- Turns the air of a side fan through 90°, toward +x along a heat sink. 400 a year.
- Datum: case front x 0, centre line y 0, underside z 0. Floor top z 1.5, cover z 85.5.
- The fan blows toward -y. Its outlet face is at y 174.5, its axis at x 113, z 42.75, its bore 76 mm. A free M4 fixing hole: x 77.25, z 78.5.
- The heat sink starts at x 167 and spans y 71 to 83.
- One M3 floor stud: (123, 93).
- A 2.5 mm² wire and a 12.7 mm flat cable cross the air's boundary near y 74.5, between x 141 and 166, below z 26. They must not chafe.
- A cable clip on the floor begins at x 146.6, y 132.

The air must turn a full right angle within about 100 mm. One sharp bend would leave a dead corner, so the wall turns in three steps of about 30°, which a brake press folds easily. It is laser cut from 1.52 mm aluminium 5052-H32 and painted.

The wall starts at x 69, some 5 mm outside the fan's bore, and ends 0.5 mm before the heat sink, in line with its fins. With its top at z 83.5 it stays 2 mm below the cover.

Two fixings hold it. At the fan a tab turns in to the M4 hole; only its top 12 mm is kept, so it clears the round outlet. At the bottom, a foot on the slanting part runs into a floor plate with a 3.4 mm hole for the stud. The plate's edge is at x 145.5, just short of the cable clip. Elsewhere the wall begins at z 7.1, which leaves a small leak.

A notch 26 mm wide and open up to z 27 lets wire and cable through, with room for an edge trim.

CAD program (CadQuery, mm):

```python
"""Deflector."""

import cadquery as cq

T, R = 1.52, 1.6  # sheet and inner bend radius
BEND, RELIEF = T + R, 2.5
W = 440
H = 85.5
SIDE = W / 2 - T
M3_CLEAR = 3.4
M4_CLEAR = 4.5
FAN = (113, H / 2)
FAN_T = 38
FAN_PITCH = 71.5
FAN_GAP = 6
FAN_Y = SIDE - FAN_GAP - FAN_T
FAN_SCREWS = [(FAN[0] + s * FAN_PITCH / 2, FAN[1] + t * FAN_PITCH / 2) for t in (1, -1) for s in (-1, 1)]
WALL_H = 83.5  # top edge, above the case's underside
DEFLECTOR, DEFLECTOR_STUD = [(69, FAN_Y - T / 2), (69, 140), (93, 99), (133, 74.5), (166.5, 74.5)], (123, 93)
WIRE_NOTCH = (26, 27)
FOOT = 14
UP = (True, True, False)


def strip(points, t=T, r=R):
    """The section of a bent strip along its centre line."""
    points = [cq.Vector(p) for p in points]
    lefts = [cq.Vector(a.y - b.y, b.x - a.x).normalized() for a, b in zip(points, points[1:])]
    mitres = [
        (p, (m + n) * (t / 2 / (1 + m.dot(n))), m.cross(n).z)
        for p, m, n in zip(points, lefts[:1] + lefts, lefts + lefts[-1:])
    ]
    corners = [(p - out, -turn) for p, out, turn in mitres] + [(p + out, turn) for p, out, turn in mitres[::-1]]
    outline = [p for p, _ in corners]
    section = cq.Sketch().polygon(outline + outline[:1])
    for p, turn in corners:
        if abs(turn) > 0.01:
            corner = cq.selectors.NearestToPointSelector(p.toTuple())
            section = section.reset().vertices(corner).fillet(r if turn > 0 else r + t)
    return section.reset()


low, (x, y), (a, b) = T + BEND + RELIEF, DEFLECTOR[0], map(cq.Vector, DEFLECTOR[2:4])
along = (b - a).normalized()

deflector = (
    cq.Workplane("XY", origin=(0, 0, low))
    .placeSketch(strip([(x + 14, y), *DEFLECTOR]))
    .extrude(WALL_H - low)
)
# only the top of the tab stays, clear of the fan's outlet
deflector = deflector.cut(
    cq.Workplane("XY", origin=(x, y, 0)).box(40, 2 * BEND + RELIEF, WALL_H - 12, centered=UP)
)
deflector = deflector.cut(
    cq.Workplane("XY", origin=(*DEFLECTOR[-1], 0)).box(2 * WIRE_NOTCH[0], 10, WIRE_NOTCH[1], centered=UP)
)

foot = (
    cq.Workplane(cq.Plane(a + along * 3, cq.Vector(-along.y, along.x), along))
    .placeSketch(strip([(0, 2 * low), (0, 1.5 * T), (FOOT, 1.5 * T)]))
    .extrude((b - a).Length - 6)
)
floor = (
    cq.Workplane("XY", origin=(0, 0, T))
    .polyline([*DEFLECTOR[:-1], (150, b.y), (150, y)])
    .close()
    .offset2D(-4.5)
    .extrude(T)
)
deflector = deflector.union(foot).union(floor)

deflector = deflector.cut(
    cq.Workplane("XY").pushPoints([DEFLECTOR_STUD]).circle(M3_CLEAR / 2).extrude(WALL_H)
)
deflector = deflector.cut(
    cq.Workplane("XZ", origin=(0, FAN_Y, 0)).pushPoints(FAN_SCREWS[:1]).circle(M4_CLEAR / 2).extrude(T)
)

result = deflector
```
